A cleanroom crane's runway hangs from the roof steel on short posts. This part joins the top of one post to the roof.

- Datum: the post's vertical axis. The post is a 120 × 80 mm rectangular steel tube with a 4 mm wall, its 120 mm side across the runway. It ends square under this part.
- Roof: flat steel with four M12 bolts, 90 mm apart across the runway and 126 mm apart along it.
- The bolts may sit up to 8 mm to either side of where they should be, across the runway. The post must still hang in line.
- Load: 10.2 kN straight down.
- A spanner must reach the bolts from below, beside the post.
- Indoor cleanroom; no bare rusting surface.
- 40 a year.

The post is mild steel tube, so a mild steel plate welds to it directly and is painted with it. Laser cutting makes the outline and openings in one pass, with no tooling for 40 pieces.

The sideways error decides the openings. Each bolt gets a 13.5 mm wide slot whose end centres lie 20 mm apart, across the runway. That gives 10 mm each way, against the 8 asked.

The plate is 160 × 170 mm. The slots start 16 mm outside the post's faces, which leaves room for bolt heads and a spanner.

Thickness follows from bending. Half the load, 5.1 kN, acts 23 mm outside the post's face. Over a section 160 wide and 10 thick (2,667 mm³) that is 44 MPa, low for S235. The bending section beside the post is uncut, since the slots lie further out. There is also a 20 mm hole in the middle, inside the post.

The model, in CadQuery:

```python
"""Hanger head."""

import cadquery as cq


def grid(xs, ys):
    return [(x, y) for x in xs for y in ys]


def both(size):
    return -size, size


CLEAR = {3: 3.2, 4: 4.5, 5: 5.5, 6: 6.6, 8: 9, 10: 11, 12: 13.5, 18: 18.5, 20: 20.5, 32: 32.5}
HANGER_HEAD, HANGER_HEAD_T, HANGER_HEAD_HOLES, HANGER_SLOT = (160, 170), 10, grid(both(45), both(63)), 20  # the slots set line and span


def plate(size, t, holes=(), corner=0):
    """A rectangle that stands on z = 0, with rows of holes, each (diameter, places)."""
    piece = cq.Workplane("XY").rect(*size).extrude(t)
    if corner:
        piece = piece.edges("|Z").fillet(corner)
    for d, places in holes:
        piece = piece.cut(cq.Workplane("XY").pushPoints(places).circle(d / 2).extrude(t))
    return piece


head = plate(HANGER_HEAD, HANGER_HEAD_T, [(20, [(0, 0)])], 5)
slots = (
    cq.Workplane("XY")
    .pushPoints(HANGER_HEAD_HOLES)
    .slot2D(HANGER_SLOT + CLEAR[12], CLEAR[12])
    .extrude(HANGER_HEAD_T)
)

result = head.cut(slots)
```
